A curved metal band steadies the front of the left thigh in a walking exoskeleton, and this pad lies between band and wearer. The band's inner face has a radius of 73 mm. The pad covers its last 73° of wrap, up to the free end. There the band runs between these heights below the hip axis: 100 to 144 mm at the start, 112 to 170 mm after 18°, 119 to 175 mm after 56°, and 126 to 168 mm at the free end. The thigh presses on it with up to 50 N through clothing, for sessions of two hours, and no metal edge along its length may touch the leg. 50 are needed a year.

What hurts on a thin band is its edge, so all along its length the pad is wider than the metal, by 5 to 10 mm above and below. It is 56 mm high at both ends and up to 73 mm between them, following the slant of the band.

The first 20 mm set the lower edge, because the band's own edge drops steeply there. A pad that ran from 144 mm below the hip axis at the start to 176 mm at the second station would be flush with the metal at first and only 2 mm beyond it 19 mm further on, so when the foam is squeezed the band's edge could reach the leg. The pad's lower edge therefore lies at 150 mm at the start and at 180 mm at the second station, and stands at least 5 mm beyond the metal all along.

Foam 6 mm thick bends to the 73 mm radius without creasing. Measured at mid-thickness the pad is 70 mm × 1.27 rad = 89 mm long. Over roughly 6,000 mm² the 50 N makes about 8 kPa. That is mild for a push that comes and goes with each step, but it is nearly twice the 4.3 kPa (32 mmHg) at which the skin's small vessels begin to close, so the band must not press steadily with more than about 25 N through a two-hour session.

It is cut flat from sheet, with straight edges between the four stations, then bent into the band and glued. No forming tool is needed. The slant makes it a left-hand piece.

The part in build123d (millimetres):

```python
"""Band pad left, bent as it lies in the band.

Y is the distance below the hip axis, so the finished piece has its lower edge at the greater Y. At the start, Z = 0 is the face towards the leg.
"""

import math
from collections import namedtuple
from build123d import *

def outline(corners, inset=0):
    """A face through corners (x, y, radius), anticlockwise, drawn in by inset."""
    marks, left = [], lambda v: Vector(-v.Y, v.X)
    for before, here, after in zip(corners[-1:] + corners, corners, corners[1:] + corners[:1]):
        point, radius = Vector(here[:2]), here[2] if len(here) > 2 else 0
        a, b = (point - Vector(before[:2])).normalized(), (Vector(after[:2]) - point).normalized()
        turn = math.atan2(a.cross(b).Z, a.dot(b))
        inward, reach = (left(a) + left(b)).normalized(), math.copysign(radius, turn)
        centre = point + inward * (reach / math.cos(turn / 2))
        if radius and (reach - inset) * turn > 0:
            marks.append([centre - way * (reach - inset) for way in (left(a), inward, left(b))])
        else:
            marks.append([point + inward * (inset / math.cos(turn / 2))])
    with BuildSketch() as sketch:
        with BuildLine():
            for mark, following in zip(marks, marks[1:] + marks[:1]):
                if len(mark) == 3:
                    ThreePointArc(*mark)
                if (mark[-1] - following[0]).length > 1e-4:
                    Line(mark[-1], following[0])
        make_face()
    return sketch.sketch


def oblong(xs, ys, radius=0):
    return [(xs[0], ys[0], radius), (xs[1], ys[0], radius), (xs[1], ys[1], radius), (xs[0], ys[1], radius)]


def patch(x, y, width, height, radius):
    return outline(oblong((x - width / 2, x + width / 2), (y - height / 2, y + height / 2), radius))


Strip = namedtuple("Strip", "t path edges holes", defaults=[()])
run = lambda size, angle: size * math.radians(abs(angle)) if angle else size


def along(strip, s, y=0):
    """The frame in the middle of the sheet, s from its start."""
    frame = Pos(0, y, strip.t / 2)
    for size, angle in strip.path:
        share = max(0, min(s / run(size, angle), 1))
        centre = Pos(0, 0, math.copysign(size, angle))
        frame *= centre * Rot(0, -angle * share, 0) * centre.inverse() if angle else Pos(size * share, 0, 0)
        s -= run(size, angle)
    return frame


def rolled(strip):
    def section(s):
        a, b = next((a, b) for a, b in zip(strip.edges, strip.edges[1:]) if s <= b[0] + 1e-6)
        low, high = (u + (v - u) * (s - a[0]) / (b[0] - a[0]) for u, v in zip(a[1:], b[1:]))
        return along(strip, s) * Wire.make_polygon([(0, y, z * strip.t / 2) for y, z in ((low, -1), (high, -1), (high, 1), (low, 1))])

    stretches, start = [], 0
    for size, angle in strip.path:
        end = start + run(size, angle)
        stops = [start] + [s for s, *_ in strip.edges if start + 0.01 < s < end - 0.01] + [end]
        for a, b in zip(stops, stops[1:]):
            count = 3 + int(abs(angle) * (b - a) / (end - start) / 8) if angle else 1
            stretches.append(Solid.make_loft([section(a + (b - a) * k / count) for k in range(count + 1)], ruled=not angle))
        start = end
    with BuildPart() as sheet:
        add(stretches)
        for s, y, length, width in strip.holes:
            extrude(along(strip, s, y) * patch(0, 0, length, width, min(length, width) / 2), strip.t / 2 + 2, both=True, mode=Mode.SUBTRACT)
    return sheet.part


BAND_PAD = Strip(6, [(70, -73)], [(0, -150, -94), (22, -180, -107), (68, -182, -113), (run(70, 73), -176, -120)])  # at least 5 mm beyond the band's long edges
piece = rolled(BAND_PAD)
plane = Plane.XZ

with BuildPart() as other:
    add(mirror(piece, plane, mode=Mode.PRIVATE))

result = other.part
```
